At the outer end of the machine's arm, a 30 mm square post with a wheel below slides up and down to suit the ground, and a hand knob locks it. Design the guide that it slides in.

Zero is the top of an 8 mm stainless foot plate, on which your part is welded upright round the post's opening. The arm's end is right beside you, and its top is 52 mm up. The knob is 42 mm across with an M8 stud. It comes from the arm's side, above the arm, through a threaded boss that will be welded on your wall.

The wheel's contact lies 197 mm below zero, and 357 mm on the lowest ground. If it snags, the swing drive pushes it sideways with 181 N. The post should lean less than 4 mm there. Wet and gritty. Yearly need: 40.

Stock square tube already has the right shape: 35 × 35 × 2 mm in 304 leaves a 31 mm way for the 30 mm post. That 1 mm of play lets it slide with grit about, and the tube welds readily to the stainless foot. The part is sawn to length, drilled once, and painted after welding.

Length sets how far the post leans. Over 108 mm, 1 mm of play makes 1 × 357 / 108 = 3.3 mm at the wheel on the lowest ground. A snag there pushes on the sleeve's top with 181 × 357 / 108 = 598 N, and on its foot with about 780 N, where the plate backs it up.

The knob's hole is 9 mm, through one wall, 78 mm up. The knob's rim then comes down to 57 mm and clears the arm's top by 5 mm. The stud presses the post against the opposite wall, so it clamps at any height.

The model, in build123d:

```python
"""Post sleeve."""

from build123d import *

X = Vector(1, 0, 0)
Z = Vector(0, 0, 1)
CUT = Mode.SUBTRACT
CLEAR = {3: 3.4, 4: 4.5, 5: 5.5, 6: 6.6, 8: 9, 10: 11}
BEAM_Z = 197
SLEEVE_W = 35
SLEEVE_WALL = 2
SLEEVE_H = 108
POST_KNOB_Z = 275


def frame(at, way=Z, across=None):
    return Plane(origin=at, z_dir=way, x_dir=across).location


def rod(d, length, spots=((0, 0, 0),), way=Z, mode=Mode.ADD):
    with Locations(*[frame(spot, way) for spot in spots]):
        Cylinder(d / 2, length, align=(Align.CENTER, Align.CENTER, Align.MIN), mode=mode)


def drill(d, depth, spots, way=-Z):
    rod(d, depth, spots, way, CUT)


def square_tube(wide, wall, length):
    with BuildPart() as tube:
        with BuildSketch():
            RectangleRounded(wide, wide, wall + 1)
            RectangleRounded(wide - 2 * wall, wide - 2 * wall, 1, mode=CUT)
        extrude(amount=length)
    return tube.part


tube = square_tube(SLEEVE_W, SLEEVE_WALL, SLEEVE_H)
with BuildPart() as sleeve:
    add(tube)
    drill(CLEAR[8], 2 * SLEEVE_WALL, [(-SLEEVE_W / 2, 0, POST_KNOB_Z - BEAM_Z)], X)

result = sleeve.part
```
